The wrist pulley of a small robot arm has a rim above its belt but none below, because the belt goes on from there. Design what keeps the belt from running off downward.

The pulley's teeth are 68 mm across, and the back of the belt lies at 70.4 mm. Its flat underside has three M3 threads, 7 deep, on a 53 mm circle, round a 40 mm recess. A cable and an air tube rise through that recess and must not be pinched.

There is little room: the top of a coil of those same lines lies 3.5 mm under the pulley, and the link's wall is 43 mm from the axis. The wrist turns back and forth by 164°. The belt only leans on this part lightly. 200 a year.

The belt leans on it lightly and the room is flat, so a plain ring will do, laser-cut from 6061 sheet.

It is 73 mm across. That stands 2.5 mm above the teeth and 1.3 mm above the belt's back, so the belt cannot climb over, and 6.5 mm remain to the link's wall. The 40 mm bore matches the pulley's recess and leaves the lines their full way up.

Thickness is settled from two sides. A countersunk M3 head needs 1.9 mm to sit flush, and the coil starts at 3.5. With 2.28 mm sheet the heads sink in fully, and 1.2 mm stays free above the lines. Three countersunk holes on the 53 mm circle complete it. No screw head stands out to rub on the coil as the wrist turns.

CAD program (CadQuery, mm):

```python
"""Wrist belt flange."""

import math
import cadquery as cq

CLEAR = {2.5: 2.9, 3: 3.4, 4: 4.5, 5: 5.5, 6: 6.6, 8: 9, 10: 11}  # ISO 273 medium
SINK = 2.24  # ISO 10642 head, times the thread
HTD3 = dict(pitch=3, land=0.38)
RIM = 2.5  # a flange's height
BELT_3 = dict(teeth=(36, 72), form=HTD3)
DISC_T = 2.28


def pitch_radius(teeth, form=HTD3):
    return teeth * form["pitch"] / (2 * math.pi)


def tip_d(teeth, form=HTD3):
    return 2 * (pitch_radius(teeth, form) - form["land"])


def rim_d(teeth, form=HTD3):
    return round(tip_d(teeth, form) + 2 * RIM)


bore = 40
od = rim_d(BELT_3["teeth"][1])

disc = (
    cq.Workplane("XY")
    .circle(od / 2)
    .circle(bore / 2)
    .extrude(DISC_T)
    .faces("<Z")
    .workplane(origin=(0, 0, 0))
    .polarArray(53 / 2, 0, 360, 3)
    .cskHole(CLEAR[3], SINK * 3, 90)
)

result = disc
```
